This is the front half of a toy robot's trunk, which splits on the plane through the shoulder axis; sizes run from that axis at the robot's middle. It shares with the back half the bearings for two arms (25 mm necks in the side walls, flanges ending 57.1 mm out, and 23 mm hubs 43 to 45 mm out), a 44 mm neck collar entering from above, with a lug on each side that reaches 28 mm out, 17 to 22 mm up and 2 to 10 mm ahead of the split, and a pelvis tongue, 66 mm wide and 8.3 mm deep, entering 55 mm below, and stops each arm by a lug reaching 21 mm from the axis. It carries a 64 × 44 mm circuit board centred 12 mm down (2.8 mm holes at ±28 and ±18 mm), a slide switch 10 mm down, worked from outside, with 15 mm fixing centres, and two arm springs with holes 48.9 mm out and 21.9 mm up; four 2.6 × 8 mm tapping screws join it to the back, whose columns reach 16 mm past the split at 39.3 mm out and 20 mm up, and 12 mm past it, through the tongue, at 26 mm out and 47 mm down; a foot can put 14 N m on the waist; 50,000 a year.

Everything enters this shell from the open side, so it is one ABS moulding with 1.8 mm walls that leaves its mould in a single pull. The arms and collar lie in half-round notches of the rim, 25.3 and 44.2 mm across, and are trapped when the back closes; no bearing needs a separate cap. The collar's lugs sit in notches of two ribs, which keep it from turning and from lifting out. Ribs 1.2 mm thick, 43.4 mm out, form the inner bearings, so each arm is held at two places and can't tilt.

The pelvis tongue gets a slot 8.6 mm deep and 66.3 mm wide at its floor. Ribs 17.4 to 20.4 mm above and below the axis stand in the way of the arm's lug. The board's bosses end 21.6 mm from the split, and the switch's reach to 39 mm, close enough to the chest for its slider to pass through a 7.2 × 4 mm slot. The long bosses are cored down to the wall, which limits sink marks on the chest. It doesn't end them: the arm stops are solid, 3 mm thick at the split and about 3.5 mm at the chest, and draft thickens the bearing ribs to about 1.9 mm and the collar's ribs to about 2.1 mm there, all too much for a 1.8 mm wall to stay flat. The chest is glossy, which shows the marks; a fine texture instead would make them less visible.

The model, in build123d:

```python
"""Torso front. It lies on its split with the chest up: X runs along the shoulder axis from the robot's middle, Y is the robot's up, and Z runs from the split to the chest."""

import math
from bisect import bisect
from collections import namedtuple
from functools import cache
from itertools import accumulate
from build123d import *

WALL = 1.8
DRAFT = 1
PIN_DRAFT = 0.6
SKIN_DRAFT = 1.5
FIT, PLAY = 0.1, 0.3  # a side for locating, and between moving faces
SPIGOT = 1
PILOT_DEPTH = 10
RIB = 1.2
CORNER, ROOT = WALL / 2, 0.5  # inside radii between walls, and at the roots of ribs
WINDOW_DRAFT = 3  # on the edges of a window in the rim, where steel shuts on steel
Screw = namedtuple("Screw", "d head height well boss pilot clear")
LARGE = Screw(2.6, 4.9, 2.16, 5.4, 5.4, 2.0, 2.8)  # pan-head tapping screws
SMALL = Screw(2.2, 4.2, 1.83, 4.7, 4.6, 1.7, 2.4)
SHOULDER_TO_NECK = 28
CHEST = [(40, -51.5, 8), (64.7, -35.5, 29), (61.5, 28, 5)]
CHEST_ROWS = [(0, 0, 0, 0, 0), (10, 1, 1, 0.5, 0.1), (22, 6.2, 6.2, 2, 0.5), (33, 16, 16, 5, 1.4), (41, 29, 29, 11, 4.5), (45, 41, 41, 20, 12), (46, 48, 48, 26, 20)]
CHEST_DEPTH = CHEST_ROWS[-1][0]
WAIST_HALF, WAIST_DEPTH, WAIST_EDGE, WAIST_BOTTOM = 43, 32, 13, -55
TORSO_SCREWS = [(39.3, 20, 16), (-39.3, 20, 16), (26, -47, 12), (-26, -47, 12)]
COLLAR_D = 44
COLLAR_LUG = (2, 10, -11, -6)
COLLAR_RIB_X, COLLAR_LUG_X = 24.2, 28
SHOULDER_NECK, SHOULDER_RIB_X, DETENT_RIB_X = 25, 57.5, 43.4
DETENT_R = 16
DETENT_DEPTH = 0.5
DETENT_HUB = 23
DETENT_X = 55.1
DETENT_STOP = (17.4, 20.4)
LEAF_T, LEAF_WIDTH, LEAF_BEND, LEAF_X = 0.7, 7.4, 2.8, 48.9
LEAF_RUNS, LEAF_HOLE, LEAF_SEAT = [7, (6, LEAF_BEND), 12.8, (39, LEAF_BEND), 1, (-90, LEAF_BEND), 1.5], 3, (4.8, 6.8)
MAIN_BOARD_AT = (0, -12)
MAIN_BOARD_DEPTH = 20
BOARD_T = 1.6
MAIN_BOARD_HOLES = [(x * 28, y * 18) for x in (-1, 1) for y in (-1, 1)]
SWITCH_AT = (0, -10)
SWITCH_DEPTH = 39
SWITCH_HOLES = 15
TONGUE_HALF = 33
TONGUE_DEPTH = 8.3


def corners(outline):
    """Each corner's point, radius, and the directions that enter and leave it; and the sense in which the outline runs."""
    points = [Vector(*c[:2]) for c in outline]
    ways = [(b - a).normalized() for a, b in zip(points, points[1:] + points[:1])]
    sense = math.copysign(1, sum(a.cross(b).Z for a, b in zip(points, points[1:] + points[:1])))
    return [(p, c[2] if len(c) > 2 else 0, ways[k - 1], ways[k]) for k, (p, c) in enumerate(zip(points, outline))], sense


def grown(outline, by):
    """The outline moved outward."""
    found, sense = corners(outline)
    out = []
    for point, radius, a, b in found:
        point += Vector(a.Y + b.Y, -a.X - b.X) * (sense * by / (1 + a.dot(b)))
        out.append((point.X, point.Y, radius and max(radius + by * sense * math.copysign(1, a.cross(b).Z), 0.7)))
    return out


def wire(outline):
    edges, runs = [], []
    for point, radius, a, b in corners(outline)[0]:
        lead = radius * math.tan(math.acos(a.dot(b)) / 2)
        runs.append((point - a * lead, point + b * lead, a))
    for (start, end, way), (after, _, _) in zip(runs, runs[1:] + runs[:1]):
        if (end - start).length > 1e-6:
            edges.append(Edge.make_tangent_arc(start, way, end))
        if (after - end).length > 1e-6:
            edges.append(Edge.make_line(end, after))
    return Wire(edges)


def rect(x0, x1, y0, y1, radius=0):
    return [(x0, y0, radius), (x1, y0, radius), (x1, y1, radius), (x0, y1, radius)]


def both_sides(half):
    """A symmetric outline from its right half."""
    return [*half, *[(-c[0], *c[1:]) for c in half[::-1] if c[0]]]


def polar(radius, angle, about=(0, 0)):
    return about[0] + radius * math.cos(math.radians(angle)), about[1] + radius * math.sin(math.radians(angle))


def block(outline, z0, z1, draft=DRAFT, edge=0):
    """The outline at z0, extruded to z1. It narrows by the draft (a negative one widens it); edge rounds the far end."""
    if draft < 0:
        return block(grown(outline, abs(z1 - z0) * math.tan(math.radians(-draft))), z1, z0, -draft)
    face = Face(wire(outline[::int(corners(outline)[1])]))
    way = (0, 0, abs(z1 - z0))
    solid = Solid.extrude_taper(face, way, draft) if draft else Solid.extrude(face, way)
    if edge:
        solid = solid.fillet(edge, solid.faces().sort_by(Axis.Z)[-1].edges())
    return Pos(0, 0, z0) * (solid if z1 > z0 else solid.mirror(Plane.XY))


def turned(profile, axis=Axis.Z, arc=360):
    """A profile of (radius, height) revolved about the axis."""
    return Plane(axis.position, z_dir=axis.direction).location * Solid.revolve(Plane.XZ * Face(wire(profile)), arc, Axis.Z)


def post(at, d, z0, z1, draft=PIN_DRAFT, edge=0):
    """A round block, d across at z0."""
    far = d / 2 - abs(z1 - z0) * math.tan(math.radians(draft))
    return Pos(*at) * turned([(0, z0), (d / 2, z0), (far, z1, edge), (0, z1)])


def half_turned(profile, at=(0, 0), angle=90, sunk=0):
    """The upper half of a profile of (radius, length) revolved about a line in the parting; a core's reaches just under it."""
    whole = Solid.revolve(Face(wire([(c[1], c[0], *c[2:]) for c in profile])).rotate(Axis.X, -sunk), 180 + 2 * sunk, Axis.X)
    return Location((*at, 0), angle) * whole


def bore(d, start, end, at=(0, 0), angle=90):
    """The half of a bore that lies in the parting."""
    return half_turned(rect(0, d / 2, start, end), at, angle, 15)


def evenly(rows, count):
    """Rows at even steps, on curves that pass through the given ones and never overshoot them."""
    steps = [math.hypot(b[0] - a[0], math.dist(a[1:], b[1:]) / 2) for a, b in zip(rows, rows[1:])]
    rates = [[(v - u) / h for u, v in zip(a, b)] for a, b, h in zip(rows, rows[1:], steps)]
    slopes = [rates[0], *([2 * p * q / (p + q) if p * q > 0 else 0 for p, q in zip(a, b)] for a, b in zip(rates, rates[1:])), [0, *rates[-1][1:]]]
    out = []
    for i in range(count):
        s, k = i * sum(steps) / (count - 1), 0
        while k < len(steps) - 1 and s > steps[k]:
            s, k = s - steps[k], k + 1
        t, h = s / steps[k], steps[k]
        out.append([(1 + 2 * t) * (1 - t) ** 2 * a + t * (1 - t) ** 2 * h * p + t * t * (3 - 2 * t) * b + t * t * (t - 1) * h * q
                    for a, b, p, q in zip(rows[k], rows[k + 1], slopes[k], slopes[k + 1])])
    return out


def faired(rows, count, degree=70):
    """Rows on one smooth curve that follows the given ones, closer together at its ends."""
    poles = evenly(rows, degree + 1)
    spots = [(1 - math.cos(math.pi * k / (count - 1)) + k / (count - 1)) / 3 for k in range(count)]
    return [[sum(math.comb(degree, i) * t ** i * (1 - t) ** (degree - i) * v for i, v in enumerate(column)) for column in zip(*poles)] for t in spots]


def pillow(outline, rows, wall=0, spots=44, levels=13):
    """A sculpted half, lofted from its outline in the parting through rows (height, insets left, right, bottom, top), with draft added.
    With a wall: the room inside it."""
    size, height = wire(outline).bounding_box(), rows[-1][0]
    table = [(z, *(i + z * math.tan(math.radians(SKIN_DRAFT)) for i in insets)) for z, *insets in evenly(rows, 200)]
    if wall:
        inner = lambda z, k: max(row[k] + math.sqrt(max(wall ** 2 - (row[0] - z) ** 2, 0)) for row in table if abs(row[0] - z) <= wall + 1e-6)
        heights = [row[0] * (height - wall + 0.5) / height - 0.5 for row in (*table[:190:10], table[-1])]
        table = [(z, *(inner(z, k) for k in range(1, 5))) for z in heights]
    rim = wire(grown(outline[::int(corners(outline)[1])], -wall))
    fine, own = rim.positions([k / 360 for k in range(360)]), rim.bounding_box()
    ways = [b - a for a, b in zip(fine, fine[1:] + fine[:1])]
    run = [0, *accumulate(1 + 0.7 * ways[k - 1].get_angle(ways[k]) for k in range(360))]
    picks = sorted({bisect(run, run[-1] * k / spots) - 1 for k in range(spots)})
    shares = [((fine[k].X - own.min.X) / own.size.X, (fine[k].Y - own.min.Y) / own.size.Y) for k in picks]
    sections = [[(size.min.X + left + a * (size.size.X - left - right), size.min.Y + low + b * (size.size.Y - low - high), z) for a, b in shares]
                for z, left, right, low, high in faired(table, levels)]
    marks, wires = [*picks, 360], []
    cuts = [len(picks) * k // 4 for k in range(5)]
    for points in sections:
        whole = Edge.make_spline(points, periodic=True, parameters=marks).geom_adaptor()
        wires.append(Wire([Edge.make_spline([*points, points[0]][a:b + 1], [Vector(whole.DN(marks[k], 1)) for k in (a, b)], parameters=marks[a:b + 1], scale=False)
                           for a, b in zip(cuts, cuts[1:])]))
    return Solid.make_loft(wires)


def room(outline, height, edge=0, wall=WALL, draft=DRAFT):
    """The room inside block(outline, 0, height); none of its corners is sharp."""
    least = CORNER + PLAY + widening(height, draft) / 2
    return block([(x, y, max(r, least)) for x, y, r in grown(outline, 0.02 - wall)], -1, height - wall, draft, max(edge - wall, CORNER))


def rib(x0, x1, y0, y1, start=0, end=60):
    """A rib whose free edge lies at start; it thickens toward the wall."""
    return block(rect(x0, x1, y0, y1), start - 2 * (start == 0), end, -PIN_DRAFT)


def notch(outline, depth, edge=0):
    """An opening in the rim, open to the parting."""
    return block(outline, -1, depth, DRAFT, edge)


def rim_window(outline, depth, edge=0):
    """A notch with leaning edges; it has that outline at its far end."""
    return block(grown(outline, widening(depth + 1, WINDOW_DRAFT) / 2), -1, depth, WINDOW_DRAFT, edge)


def over_parting(edges):
    return [edge for edge in edges if edge.bounding_box().max.Z > 0.1]


def eased(hollow, cuts, radius=ROOT):
    """The hollow less the cuts, with a fillet where it meets them."""
    left = Part(Compound((hollow - cuts).solids()).wrapped)
    return left.fillet(radius, over_parting(new_edges(hollow, *cuts, combined=left)))


def reaches(places):
    return [(place[:2], place[2] if len(place) > 2 else 0) for place in places]


def widening(length, draft=PIN_DRAFT):
    """What a draughted pin or hole gains in diameter."""
    return 2 * length * math.tan(math.radians(draft))


def bosses(places, screw, start=-2):
    return [post(at, screw.boss + 0.1 * (not reach), reach - SPIGOT if reach else start, 70, -PIN_DRAFT) for at, reach in reaches(places)]


def pilots(places, screw, start=-SPIGOT, depth=PILOT_DEPTH):
    return [post(at, screw.pilot + 0.08, start - 0.5, start + depth) for at in places]


def cored_pilots(places, screw, hollow, start=-SPIGOT):
    """Pilots that core their bosses right down to the wall round that hollow."""
    ceiling = lambda at: max(point.Z for point, _ in hollow.find_intersection_points(Axis((*at, 0), (0, 0, 1))))
    return [post(at, screw.pilot + 0.08, start + reach - 0.5, min(ceiling(polar(screw.pilot / 2, turn, at)) for turn in range(0, 360, 90)))
            for at, reach in reaches(places)]


def moulding(outside, inside, *side_cores):
    """The piece: what its cavity leaves, less what its core and side cores take."""
    with BuildPart() as piece:
        add(outside)
        for hollow in (inside, *side_cores):
            if hollow:
                add(hollow, mode=Mode.SUBTRACT)
    return piece.part


def strip_path(runs, thickness):
    """Along a bent strip of straight lengths and (angle, inside radius): the point of its underside and its heading after each."""
    path = [(Vector(), 0)]
    for run in runs:
        point, heading = path[-1]
        if isinstance(run, tuple):
            centre = point + Vector(polar(run[1] + thickness if run[0] > 0 else -run[1], heading + 90))
            path.append((centre + (point - centre).rotate(Axis.Z, run[0]), heading + run[0]))
        else:
            path.append((point + Vector(polar(run, heading)), heading))
    return path


LEAF_PATH = strip_path(LEAF_RUNS, LEAF_T)
LEAF_NOSE = LEAF_PATH[5][0] + Vector(polar(-LEAF_BEND, LEAF_PATH[5][1] + 90))
LEAF_DEPTH = DETENT_R - DETENT_DEPTH + LEAF_NOSE.Y + LEAF_BEND + LEAF_T
LEAF_SCREWS = [(x * LEAF_X, LEAF_NOSE.X - LEAF_HOLE) for x in (-1, 1)]
MAIN_BOARD_SCREWS = [(MAIN_BOARD_AT[0] + x, MAIN_BOARD_AT[1] + y) for x, y in MAIN_BOARD_HOLES]
SWITCH_SCREWS = [(SWITCH_AT[0] + x * SWITCH_HOLES / 2, SWITCH_AT[1]) for x in (-1, 1)]


def waist(wall=0):
    outline = rect(-WAIST_HALF, WAIST_HALF, -80, -22, WAIST_EDGE + 1)
    whole = room(outline, WAIST_DEPTH, WAIST_EDGE) if wall else block(outline, 0, WAIST_DEPTH, edge=WAIST_EDGE)
    step = (whole & block(rect(-60, 60, WAIST_BOTTOM + wall, -32), -2 * bool(wall), 40, PIN_DRAFT)).solid()
    return step.fillet(CORNER, over_parting(step.faces().sort_by(Axis.Y)[0].edges())) if wall else step


def shoulder_ribs():
    """Each arm's outer bearing is the side wall, with ribs on it for the arm's flange."""
    reach = SHOULDER_NECK / 2 + PLAY + RIB / 2
    return [rib(*sorted((x * SHOULDER_RIB_X, x * 70)), y - RIB / 2, y + RIB / 2) for x in (-1, 1) for y in (-reach, 0, reach)]


def detent_ribs():
    """Its inner bearing is a rib further in."""
    return [block(rect(*sorted((x * DETENT_RIB_X, x * (DETENT_RIB_X + RIB))), -14.5, 14.5, ROOT), -2, 60, -PIN_DRAFT) for x in (-1, 1)]


def torso_bores():
    """In the rim, for the arms and the collar, by the angle at which they leave it."""
    return {**{angle: bore(SHOULDER_NECK + PLAY, 56, 70, angle=angle) for angle in (0, 180)}, 90: bore(COLLAR_D + 2 * FIT, 22.5, 35)}


def tongue_slot():
    return rim_window(rect(-TONGUE_HALF - 0.15, TONGUE_HALF + 0.15, -60, -52), TONGUE_DEPTH + PLAY)


def torso_openings():
    """Those bores, the bores of the arms' inner bearings, and the slot for the pelvis' tongue."""
    return [*torso_bores().values(), *[bore(DETENT_HUB + PLAY, 41, 47, angle=angle) for angle in (0, 180)], tongue_slot()]


@cache
def torso_front_forms():
    with BuildPart() as outside:
        add(pillow(both_sides(CHEST), CHEST_ROWS))
        add([waist(), post(SWITCH_AT, 28, CHEST_DEPTH - 1.5, CHEST_DEPTH + 0.8, 10)])  # chest badge
    with BuildPart() as inside:
        # stops for the arms, seats for the leaves, ribs for the collar, and bosses for leaves, board and switch
        stops = [rib(*sorted((x * (DETENT_X - 2), x * 70)), *sorted(y * v for v in DETENT_STOP)) for x in (-1, 1) for y in (-1, 1)]
        collar_ribs = [rib(x * COLLAR_RIB_X - RIB / 2, x * COLLAR_RIB_X + RIB / 2, 13.5, 30) for x in (-1, 1)]
        seats = [rib(*sorted((x * (LEAF_X - LEAF_WIDTH / 2), x * 70)), *[LEAF_NOSE.X - v for v in LEAF_SEAT[::-1]], LEAF_DEPTH) for x in (-1, 1)]
        hollow = pillow(both_sides(CHEST), CHEST_ROWS, WALL) + waist(WALL)
        cores = [*cored_pilots(TORSO_SCREWS, LARGE, hollow), *cored_pilots(MAIN_BOARD_SCREWS, LARGE, hollow, MAIN_BOARD_DEPTH + BOARD_T)]
        add(eased(hollow, [*collar_ribs, *detent_ribs(), *stops, *bosses(TORSO_SCREWS, LARGE), *bosses(MAIN_BOARD_SCREWS, LARGE, MAIN_BOARD_DEPTH + BOARD_T),
                           *bosses(SWITCH_SCREWS, SMALL, SWITCH_DEPTH)]))
        add([*shoulder_ribs(), *seats, *bosses(LEAF_SCREWS, SMALL, LEAF_DEPTH)], mode=Mode.SUBTRACT)
        lug = rect(-COLLAR_LUG_X - 1, COLLAR_LUG_X + 1, SHOULDER_TO_NECK + COLLAR_LUG[2] - 0.25, SHOULDER_TO_NECK + COLLAR_LUG[3] + 0.25)
        add([*torso_openings(), notch(lug, COLLAR_LUG[1] + FIT), *cores, *pilots(LEAF_SCREWS, SMALL, LEAF_DEPTH, 6.4), *pilots(SWITCH_SCREWS, SMALL, SWITCH_DEPTH, 6.5),
             block(rect(SWITCH_AT[0] - 3.6, SWITCH_AT[0] + 3.6, SWITCH_AT[1] - 2, SWITCH_AT[1] + 2), SWITCH_DEPTH + 3, CHEST_DEPTH + 2)])
    return outside.part, inside.part


result = mirror(moulding(*torso_front_forms()), Plane.YZ)
```
